Two half-ring clamp bands hold a satellite on its stage and swing open when their bolt is fired. This part carries both pivots. The datum is the satellite's axis, with z = 0 on top of the shelf.
- Bands: 20 mm thick, centred at z = 37 mm. Each end is rounded to 7 mm about its pivot.
- Pivot pins: 8 x 40 mm, upright, at x = ±13.1, y = -124.3 mm. Each half swings outward by 8.5°.
- Tension in each band: 2 kN.
- Shelf: 4 mm thick, with two M5 x 12 screws from below at x = ±6, y = -126 mm, in 5.5 mm holes.
- Room: between the flange at 115 mm radius and a guard at 138 mm.
- Two a year.

Each pin should be held above and below its band, or 2 kN would bend it over. One block with a slot on either side gives both pins two supports and fixes their spacing.

The block is 6061-T6, 44 x 16 x 53 mm, milled, with both pin holes reamed in line through the ears. The slots are 20.4 mm high, 0.4 mm more than the band. A 6 mm web between them joins the upper ear to the base. The slots' 3 mm corners end at x = 6 mm, just short of the bands' rounded ends.

The upper ear is 5.8 mm thick. With half the tension it sees 1,000 / (8 x 5.8) = 22 MPa of bearing pressure. The back face stands 3 mm off the flange. The pin holes end 12 mm above the shelf, just over the M5 core holes. The screws' play in the shelf lets the closed clamp centre the hinge before they are tightened.

CAD program (build123d, mm):

```python
"""Clamp hinge."""

import math
from build123d import *

def sin(degrees):
    return math.sin(math.radians(degrees))


def cos(degrees):
    return math.cos(math.radians(degrees))


def polar(r, degrees):
    return r * cos(degrees), r * sin(degrees)


PITCH = {2: 0.4, 3: 0.5, 4: 0.7, 5: 0.8, 6: 1, 8: 1.25}
DOWEL_FIT = 0.02  # a dowel's hole is reamed that much under
SPLIT_Z = 1050
SHELF_Z = 1009
SHELF_T = 4
SHELF_TOP = SHELF_Z + SHELF_T
CLAMP_R = 125
CLAMP_H = 20
CLAMP_PIVOT_AZ = -84
CLAMP_PIN_D = 8
CLAMP_PIN_L = 40
CLAMP_PIVOT = polar(CLAMP_R, CLAMP_PIVOT_AZ)
CLAMP_HINGE_W, CLAMP_HINGE_Y, CLAMP_HINGE_TOP, CLAMP_HINGE_WEB, CLAMP_HINGE_BOLT_X = 44, (-134, -118), 1066, 6, 6


def drilled(d, depth):
    """A hole from the current place downward."""
    Cylinder(d / 2, depth, align=(Align.CENTER, Align.CENTER, Align.MAX), mode=Mode.SUBTRACT)


def tapped(d, depth):
    """A blind thread, with three pitches of core hole below it."""
    drilled(d, depth)
    drilled(d - PITCH[d], depth + 3 * PITCH[d])


CLAMP_HINGE_SCREWS = [Pos(side * CLAMP_HINGE_BOLT_X, sum(CLAMP_HINGE_Y) / 2) for side in (-1, 1)]

(front, back), high, slot = CLAMP_HINGE_Y, CLAMP_HINGE_TOP - SHELF_TOP, SPLIT_Z - SHELF_TOP
with BuildPart() as hinge:
    with BuildSketch(Plane.XZ.offset(-back)):
        Rectangle(CLAMP_HINGE_W, high, align=(Align.CENTER, Align.MIN))
        with Locations((0, slot)), GridLocations(CLAMP_HINGE_WEB + CLAMP_HINGE_W, 0, 2, 1):
            RectangleRounded(CLAMP_HINGE_W, CLAMP_H + 0.4, 3, mode=Mode.SUBTRACT)
    extrude(amount=back - front)
    with Locations(*[(side * CLAMP_PIVOT[0], CLAMP_PIVOT[1], high) for side in (-1, 1)]):
        drilled(CLAMP_PIN_D - DOWEL_FIT, CLAMP_PIN_L + 1)
    with Locations(*[place * Rot(180, 0, 0) for place in CLAMP_HINGE_SCREWS]):
        tapped(5, 9.5)

result = hinge.part
```
